Please design the clear cover over the display of a camera motion controller. It should look flush with the wall from outside and keep dew and dust from getting in round it.

Take z = 0 at the wall's outside, in the middle of the opening, z outward. The wall is anodised aluminium, 2 mm thick, and curves about an upright axis with an outside radius of 170 mm. The opening is 38 mm wide and 22 mm high, with 3 mm corners. The display's flat face, 42 × 30 mm, lies at z = −5.5. Above and below it, beyond 13.6 mm from the centre, a frame comes forward to z = −4.5.

A thumb may press on it with 30 N. Figures must read without distortion. 3,000 a year.

Flush outside and sealed at the edge means a stepped piece fitted from behind: a raised pane in the opening, and a flange bonded to the wall's inner face.

The pane is 37.8 × 21.8 mm, 0.1 mm clear all round, and its face follows the wall's 170 mm radius. The flange laps the wall by 2 mm on every side, so it measures 42 × 26 mm and stays inside the frame's 13.6 mm. That gives about 240 mm² of bond; a 30 N push, which tries to part it, makes 0.12 MPa on average.

The flange is 1.1 mm thick and the pane 3.1 mm. The back curves round the same axis as the front, so the pane is equally thick throughout and doesn't distort the figures. At the flange's ends, where the curve comes nearest, it still clears the display by about 1 mm.

Polycarbonate is clear and takes knocks; a polished mould gives both faces.

The part in OpenSCAD (millimetres):

```openscad
// Display window. Flush with the wall, and bonded behind it by its flange; z = 0 is the wall's outside.

$fn = 96;

WALL = 2;
SIDE_R = 170;
WINDOW_W = 38;
WINDOW_H = 22;
WINDOW_R = 3;
WINDOW_LAP = 2;
WINDOW_FLANGE = 1.1;

// A long cylinder along y, which gives a panel its curve.
module drum(radius, centre_z) {
    translate([0, 0, centre_z])
        rotate([90, 0, 0])
            cylinder(h = 200, r = radius, center = true, $fn = 720);
}

module rounded_rectangle(width, height, radius) {
    offset(r = radius)
        square([width - 2 * radius, height - 2 * radius], center = true);
}

// An upright block that runs past both faces of the curved panel.
module block(width, height, radius) {
    translate([0, 0, -6])
        linear_extrude(height = 7)
            rounded_rectangle(width, height, radius);
}

module window() {
    difference() {
        union() {
            // flange, behind the wall
            intersection() {
                block(WINDOW_W + 2 * WINDOW_LAP, WINDOW_H + 2 * WINDOW_LAP, WINDOW_R + WINDOW_LAP);
                drum(SIDE_R - WALL, -SIDE_R);
            }
            // pane, flush with the wall's outside
            intersection() {
                block(WINDOW_W - 0.2, WINDOW_H - 0.2, WINDOW_R - 0.1);
                drum(SIDE_R, -SIDE_R);
            }
        }
        drum(SIDE_R - WALL - WINDOW_FLANGE, -SIDE_R);
    }
}

window();
```
